- Inner skin of a centrifuge lid: closes the rotor chamber, holds a sight glass and lets cooling air out rearward.
- Datum: rotor axis and sealing plane; x right, y rearward, z up.
- Gasket below: radius 95 to 112 mm; its lip, at radius 99, is squeezed 1.2 mm.
- Lid shell: inside 234 mm wide in front, 263 at the rear; y = -156 (corners -145) to 126. Bosses for 3.5 mm screws end at z = 5.8 (±86, -86), 7.8 (0, -55) and 17 (±86, 72).
- Striker and hinges press from below; their M4 screws enter shell bosses at z = 3: (±9, -142), (±94, 95), (±106, 95).
- Glass: 32 mm flange, underside at z = 16, 19 mm view.
- Screw heads, 6.6 mm wide, hang to z = 3.6 at (61.5, -146.5) and (75.5, -146.5).
- Flame-retardant; wiped with 70% ethanol.
- One straight mould pull. 2,000 yearly.

Most of this part is a flat floor, because the gasket needs an unbroken plane. It is moulded in flame-retardant PC-ABS, 3 mm thick, with a rim 2.2 mm thick that stiffens the edge.

Air has to cross the gasket at one place only. A channel 96 mm wide and 5 mm deep starts at y = 75, inside the gasket's bore, and runs out at the rear. Its roof is raised, so the wall there stays 3 mm.

In the middle a funnel narrows from 58 to 22 mm. Its upper end presses on the glass's flange, and its wide mouth allows a slanting view. The screw 55 mm from the axis holds the funnel up.

The five liner screws sit in wells, so their heads stay above the sealing plane. At the striker and hinges the floor lies solid between metal and shell boss, and the M4 screws only compress it. Two notches in the rim clear the hanging screw heads. Everything draws along z, without a side core.

The model, in OpenSCAD:

```openscad
// Lid liner. The sealing plane lies at z = LINER here, not at 0.

$fn = 96;

WALL = 3;
RIDGE = 226;
HALF = 119;  // half the width at the lid's front corners
HALF_Y = -151;
TAPER = 3.1;  // the sides spread to the rear and downward
DRAFT = 0.5;
BOW_Y = -162.5;
LID_WALL = 2.5;
LID_BACK = 131;
LINER = 213;
LINER_RIM = 218.5;
GLASS_D = 26;
GLASS_SEAT = 231;
FUNNEL_R = 29;
TAB_AT = [68.5, -160, 212];
TAB_SCREWS = [for (x = [-7, 7]) [TAB_AT[0] + x, -146.5]];
HINGE_X = 100;
ARM_Y = 95;
ARM_SCREWS = [-6, 6];
LOCK_Y = -142;
STRIKER_SCREWS = [[-9, LOCK_Y], [9, LOCK_Y]];
eps = 0.01;

function half_width(y, z) = HALF + (y - HALF_Y) * tan(TAPER) + (RIDGE - z) * tan(DRAFT);

LID_INSERTS = concat(STRIKER_SCREWS, [for (s = [-1, 1], x = ARM_SCREWS) [s * HINGE_X + x, ARM_Y]]);
WELLS = [[-86, -86, 218.8], [86, -86, 218.8], [0, -55, 220.8], [-86, 72, 230], [86, 72, 230]];  // x, y, top

front = BOW_Y + 8;
rear = LID_BACK - 7.5;
function side(y) = half_width(y, LINER_RIM) - LID_WALL - 0.8;
funnel = GLASS_SEAT - 2 - LINER;

// the front edge is an arc that bows out by this much
bow = 11;
bow_half = side(front + bow);
bow_r = (bow_half * bow_half + bow * bow) / (2 * bow);
bow_angle = asin(bow_half / bow_r);
bow_steps = 48;

module outline() {
    polygon(concat(
        [for (i = [0 : bow_steps])
            let (a = bow_angle * (2 * i / bow_steps - 1))
            [bow_r * sin(a), front + bow_r * (1 - cos(a))]],
        [[side(rear), rear], [-side(rear), rear]]
    ));
}

module tray() {
    height = LINER_RIM - LINER;
    difference() {
        hull() {
            translate([0, 0, LINER])
                linear_extrude(eps) outline();
            translate([0, 0, LINER_RIM - eps])
                linear_extrude(eps) offset(delta = -height * tan(1)) outline();
        }
        translate([0, 0, LINER + WALL])
            linear_extrude(WALL) offset(delta = -2.2) outline();
    }
}

// air outlet over the gasket
module channel(start, end, z) {
    translate([0, end, z])
        rotate([90, 0, 0])
            linear_extrude(end - start)
                polygon([[-48 - eps, -eps], [48 + eps, -eps], [43, 5], [-43, 5]]);
}

difference() {
    union() {
        tray();
        channel(72, rear, LINER + WALL);
        translate([0, 0, LINER])
            cylinder(h = funnel, r1 = FUNNEL_R + 4, r2 = GLASS_D / 2 + 2);
        for (w = WELLS)
            translate([w[0], w[1], LINER])
                cylinder(h = w[2] - LINER, r1 = 6.6, r2 = 6.2);
    }

    channel(75, rear + 1, LINER);

    translate([0, 0, LINER - eps])
        cylinder(h = funnel + 2 * eps, r1 = FUNNEL_R, r2 = GLASS_D / 2 - 2);

    for (w = WELLS)
        translate([w[0], w[1], LINER - eps]) {
            cylinder(h = w[2] - LINER - 2 + eps, r1 = 4.3, r2 = 3.9);
            cylinder(h = w[2] - LINER + 2 * eps, r = 1.9);
        }

    // the rim clears the heads of the tab's screws
    for (at = TAB_SCREWS)
        translate([at[0] - 5, at[1] - 8, LINER + WALL])
            cube([10, 16, WALL]);

    for (at = LID_INSERTS)
        translate([at[0], at[1], LINER - eps])
            cylinder(h = WALL + 2 * eps, r = 2.2);
}
```
